Wanted: a shelf in each rear corner of a carrier's frame. It stops the rocking caster beam below and, on the right, holds a laser scanner. x is from the drive axle, y from the centreline, z from the floor.

It can be fixed to a rib, outer face y 124, and to a bulkhead, rear face x 274, reaching y 266 and z 150. The scanner's foot sits at z 133.1, with M4 screws at (372.3, 137.0) and (344.0, 165.3). The beam's caster plate below has its top at z 114.05 and its outer edge at y 235, from x 300 to 390. It must be stopped at 1.55° of tilt about y 0. Worst stop force is 1.2 kN upward.

A cable grommet on the bulkhead, 33 across, is centred at y 147, z 106. Yearly need is 600.

Both heights are given, and together they set the thickness. At 1.55° the beam's outer edge rises 235 × 0.027 = 6.35, to z 120.4. The scanner's foot sits at 133.1. A 12.7 plate fills exactly that gap, so its underside is the stop and its top the scanner's seat, with no added pads.

It is laser-cut S235, welded to the rib over 64 and to the bulkhead over 45. If the rib weld carried the stop force alone, 1200 × 111 = 133 N m over 1720 mm³ would give 77 MPa.

Next to the bulkhead the plate is cut back from the rib out to about y 200. The grommet's lip reaches z 122.5, above the plate's underside, and would foul it there. The outer rear corner is cut off at an angle.

The M4 holes go right through, so the same piece turned over serves the left side.

CAD program (FreeCAD, mm):

```python
"""Rear caster plate, as it lies on the right. x and y are the carrier's; z 0 is the middle of the thickness, 126.75 above the floor."""

import FreeCAD as App
import Part
from FreeCAD import Vector

T_RIB = 9.53
T_LUG = 12.7
BAY_X = 274                          # the caster bays begin here
RIB_Y = 114.5
RIB_OUT = RIB_Y + T_RIB
SCANNER_X = 385
SCANNER_Y = 178
SCANNER_EARS = [(-38, -20), (-38, 20)]

scanner_place = App.Placement(Vector(SCANNER_X, SCANNER_Y, -T_LUG / 2), App.Rotation(Vector(0, 0, 1), 45))

points = [(BAY_X, 260), (BAY_X, 215), (298, 198), (298, 140), (330, 140), (330, RIB_OUT), (394, RIB_OUT), (394, 234), (360, 264), (BAY_X + 10, 264)]
outline = Part.makePolygon([Vector(x, y, -T_LUG / 2) for x, y in points + points[:1]])
plate = Part.Face(outline).extrude(Vector(0, 0, T_LUG))

for x, y in SCANNER_EARS:
    plate = plate.cut(Part.makeCylinder(4 / 2, T_LUG, scanner_place.multVec(Vector(x, y, 0))))

result = plate
Part.show(result)
```
